- Drives one end of a brush roller in a vacuum robot's floor tool. Distances run from the inner face of the first bearing, away from the roller.
- Roller side: the roller has a hexagonal socket, 10.2 mm across flats and 16.5 mm deep. Its mouth lies 2.5 mm from the first bearing; between them stands a 2 mm wall with a 14 mm hole. Cleaners pull the roller off and push it back without tools.
- Bearings: two 608 (8 × 22 × 7) from 0 to 14; their inner rings turn.
- A plate with an 18 mm hole fills 14 to 17.
- A gear reaches from 14 to 26. From 18 on its 8 mm bore is D-shaped, with the flat 3 mm from the axis. From 26 follows a belt pulley 18 mm long or, on half of the shafts, a collar 8 mm long; each has an 8 mm bore and a set screw.
- Load: 1.1 N·m at most. The belt then pulls sideways with about 105 N at 35 mm.
- Damp dust and hair. 3,000 a year.

Hexagon bar already has the shape that the roller needs. So the shaft is turned from 10 mm hexagon stock, and little but the journal is cut. The free-machining stainless steel 303 needs no coating in damp dust.

The hexagon is 18 mm long and chamfered at its tip, so the roller finds its way on blind. Its other end forms the shoulder against the first bearing.

The journal is 8 mm in diameter and 44 mm long. Up to 14 mm it is a few microns over size, so that the turning rings are a press fit. Over the whole length, this size would be 0.009 mm too much for the 8 mm bores of pulley and collar, which would bind. So the journal is turned down to 7.986 to 7.995 mm (g6) from 14 mm to the end, and they slide on. One milled flat, 3 mm from the axis, runs from 17 mm to the end. It turns the gear and takes the set screw of pulley or collar, so no key is needed.

The highest bending is at the outer bearing's middle: 105 N × 24.5 mm / 50 mm³ = 51 MPa, which is low for this steel.

The model, in CadQuery:

```python
"""Drive shaft."""

import math
import cadquery as cq

THICK = 3
SNUG = 0.009  # press fit in the bearings
SLIP = 0.01  # play of pulley and collar (g6)
ROLLER_BEARING = (8, 22, 7)  # 608
DOG, DOG_L, DRIVE_JOURNAL = 10, 18, 44  # hexagon across flats, and its length


def turned(profile):
    """Revolves a profile of (radius, z) about Z."""
    return cq.Workplane("XZ").polyline(profile).close().revolve(360, (0, 0, 0), (0, 1, 0))


def dog_shaft(length):
    """A hexagon that enters a roller, from z = 0 down, and a journal of this length."""
    r, corner = (ROLLER_BEARING[0] + SNUG) / 2, DOG / math.sqrt(3)
    return (
        cq.Workplane("XY")
        .polygon(6, 2 * corner)
        .extrude(-DOG_L)
        .intersect(turned([(0, -DOG_L), (corner - 1.5, -DOG_L), (corner + 0.5, 2 - DOG_L), (corner + 0.5, 0), (0, 0)]))
        .union(turned([(0, 0), (r, 0), (r, length - 0.5), (r - 0.5, length), (0, length)]))
    )


r, start = (ROLLER_BEARING[0] - SLIP) / 2, 2 * ROLLER_BEARING[2]
flat = cq.Workplane("XY", origin=(0, 3, start + THICK)).box(
    10, 2, DRIVE_JOURNAL - start - THICK, centered=(True, False, False)
)

result = (
    dog_shaft(DRIVE_JOURNAL)
    .cut(turned([(r, start), (5, start), (5, DRIVE_JOURNAL), (r, DRIVE_JOURNAL)]))  # beyond the bearings, pulley and collar slide on
    .cut(flat)
)
```
